Three small servomotors drive a robot's wrist through gears in a grease-filled housing. One part closes the housing and carries the motors. Looking along the roll axis, x is to the robot's left and y up, in mm.

- Motors at (34, 34), (-34, 34) and (-34, -34): 60 square, Ø50 pilot, M4 screws on a 70 circle. They go in with pinions up to Ø48 already fitted.
- Housing: M6 threads at (72, 42), (74, -12), (-72, ±42), (±42, 70) and (-42, -72); 5 mm dowels at (72, 28) and (-72, -28).
- On the axis, gear side: a floating 8x19x6 bearing.
- A cover, held by M5 screws at (±92, 76), (92, 32) and (-92, -50).
- An M6 grease inlet.
- Keep clear: a drum up to y = -54 where x > 0; a lug that sweeps up to y = 10 beyond x = 92.
- 500 a year.

Gear centres decide this part, so it is a flat plate of 6061, milled. The motor pilots, bearing seat, dowel holes and outline are cut in one holding, from the gear side, which keeps the pinions true to the housing and to the shaft in the bearing.

The three Ø50 bores go right through. Each locates its motor and lets the Ø48 pinion pass with 1 mm to spare all round, so a motor can be changed without taking the plate off.

The plate is 14 mm thick. The bearing's seat is 6.5 mm deep for a 6 mm ring, which leaves it room to float. A short relief follows, and 6.5 mm of metal still closes the housing behind it.

The lower left quarter has no motor. There the edge stops at y = -46, which is 8 mm above the drum. The ear for the cover's left screws starts above y = 16, clear of the lug. Motor and cover screws have threads in the plate itself, so no nuts are needed.

CAD program (CadQuery, mm):

```python
"""Motor plate. X and Y count from the roll axis, as in the brief. Z runs forward: the motors' face is at 72, the gear side at 86."""

import math
import cadquery as cq

OFFSET = 140


def polar(radius, angle):
    return radius * math.cos(math.radians(angle)), radius * math.sin(math.radians(angle))


def circle_of(pcd, count, first=0):
    return [polar(pcd / 2, first + 360 * k / count) for k in range(count)]


WRIST_MOTOR_PILOT = 50
WRIST_MOTOR_BOLTS = circle_of(70, 4, 45)
PLATE_REAR = 72
PLATE_FRONT = 86
WRIST_CENTRES, MOTOR_ANGLES = 48, {"roll": 225, "bend": 135, "twist": 45}
MOTOR_SPOTS = [polar(WRIST_CENTRES, a) for a in MOTOR_ANGLES.values()]
PLATE_BOLTS = [(72, 42), (74, -12), (-72, 42), (-72, -42), (42, 70), (-42, 70), (-42, -72)]
PLATE_DOWELS = [(72, 28), (-72, -28)]
HOOD_HALF = 85
RIM_END = 162  # counts from the elbow axis, OFFSET below the roll axis; on the left, the cover's rim and this plate end above the lug's path
HOOD_BOLTS = [(92, 76), (92, 32), (-92, 76), (-92, -50)]
# corners (x, y, radius)
MOTOR_PLATE = [(-98, -80, 10), (-2, -80, 3), (-2, -46, 7), (HOOD_HALF, -46, 4), (HOOD_HALF, RIM_END - OFFSET - 6, 7), (98, RIM_END - OFFSET + 2, 4), (98, 94, 8), (-98, 94, 8)]
TAIL_BEARING = (8, 19, 6)
GREASE_4 = [(22, -18)]
MOTOR_PLATE_HOLES = [  # diameter, points
    (5, PLATE_DOWELS),
    (6.6, PLATE_BOLTS),
    (5, HOOD_BOLTS),
    (6, GREASE_4),
    (4, [(x + u, y + v) for x, y in MOTOR_SPOTS for u, v in WRIST_MOTOR_BOLTS]),
]

front = cq.Workplane("XY", origin=(0, 0, PLATE_FRONT))

plate = (
    cq.Workplane("XY", origin=(0, 0, PLATE_REAR))
    .polyline([(x, y) for x, y, _ in MOTOR_PLATE])
    .close()
    .extrude(PLATE_FRONT - PLATE_REAR)
)
for x, y, r in MOTOR_PLATE:
    corner = cq.selectors.NearestToPointSelector((x, y, (PLATE_REAR + PLATE_FRONT) / 2))
    plate = plate.edges("|Z").edges(corner).fillet(r)

# motor pilots, with a lead on the motors' face
plate = plate.copyWorkplane(front).pushPoints(MOTOR_SPOTS).hole(WRIST_MOTOR_PILOT)
plate = (
    plate.faces("<Z")
    .edges("%CIRCLE")
    .edges(cq.selectors.RadiusNthSelector(-1))
    .chamfer(0.5)
)

# tail bearing seat; the outer ring floats
r, depth = TAIL_BEARING[1] / 2, TAIL_BEARING[2] + 0.5
seat = (
    cq.Workplane("XZ", origin=(0, 0, PLATE_FRONT))
    .polyline([(0, 0), (r + 0.5, 0), (r, -0.5), (r, -depth), (7.5, -depth), (7.5, -7.5), (0, -7.5)])
    .close()
    .revolve(360, (0, 0), (0, 1))
)
plate = plate.cut(seat)

for d, points in MOTOR_PLATE_HOLES:
    plate = plate.copyWorkplane(front).pushPoints(points).hole(d)

result = plate
```
